Where a 50 x 25 mm slotted profile crosses a 25 mm one in our robot tool, something has to lie between them, join them and keep them square. That's your part.

Take the crossing's centre as datum. The lower profile runs along x and shows its 50 mm face, with slots at y = ±12.5. The upper runs along y, with one slot at x = 0. Slots are 5.6 mm wide, with lips 1.8 mm deep. Both take M5 nuts, and the screws have heads 8.5 mm across. All screws must be reachable with both profiles in place. The gap between the profiles is 4 mm.

When the robot accelerates, the joint is pulled apart with 500 N. Figure on 240 a year.

Squareness should come from the part, not from whoever tightens it, so keys stand on both faces. Two below fit the slots at y = ±12.5 and one above crosses them. They are 5.4 mm wide, 46 mm long and 1.5 mm high; their ends are round, so 0.2 mm of play over 40.6 mm of straight flank allows 0.28 degrees at each face. Both faces together let the profiles stand up to 0.56 degrees out of square.

The screws must clear the profiles. The lower one reaches 25 mm from centre and a head has a radius of 4.25 mm, so 29.25 mm is the least; I use 30 mm on both axes. Four screws go down and two go up. This sets a 72 mm square, and the corners, which hold nothing, are cut to leave 42 mm flats.

Taking 500 N at the middle of a 60 mm span gives 7500 N mm. The 4 mm plate, 61 mm wide between its holes, sees 46 MPa without counting the keys. 6061-T6 carries that easily. Milling makes both faces' keys true to each other without tooling.

The part in build123d (millimetres):

```python
"""Large cross plate."""

from build123d import *

CLEAR = {3: 3.4, 4: 4.5, 5: 5.5, 8: 9.0}
P = 25
PLATE_T, KEY_W, KEY_H = 4, 5.4, 1.5
LARGE_PLATE = dict(size=72, flat=42, screws=30, key=46, slots=(-P / 2, P / 2))


def plate_holes(plate):
    """Screws into the profile under a cross plate, and into the one on top of it."""
    ends = (-plate["screws"], plate["screws"])
    return [(x, y) for y in plate["slots"] for x in ends], [(0, y) for y in ends]


plate = LARGE_PLATE

with BuildPart() as part:
    with BuildSketch() as outline:
        Rectangle(plate["size"], plate["size"])
        chamfer(outline.vertices(), (plate["size"] - plate["flat"]) / 2)
        with Locations(sum(plate_holes(plate), [])):
            Circle(CLEAR[5] / 2, mode=Mode.SUBTRACT)
    extrude(amount=PLATE_T)
    with BuildSketch():
        with Locations([(0, y) for y in plate["slots"]]):
            SlotOverall(plate["key"], KEY_W)
    extrude(amount=-KEY_H)
    with BuildSketch(Plane.XY.offset(PLATE_T)):
        SlotOverall(plate["key"], KEY_W, rotation=90)
    extrude(amount=KEY_H)

result = part.part
```
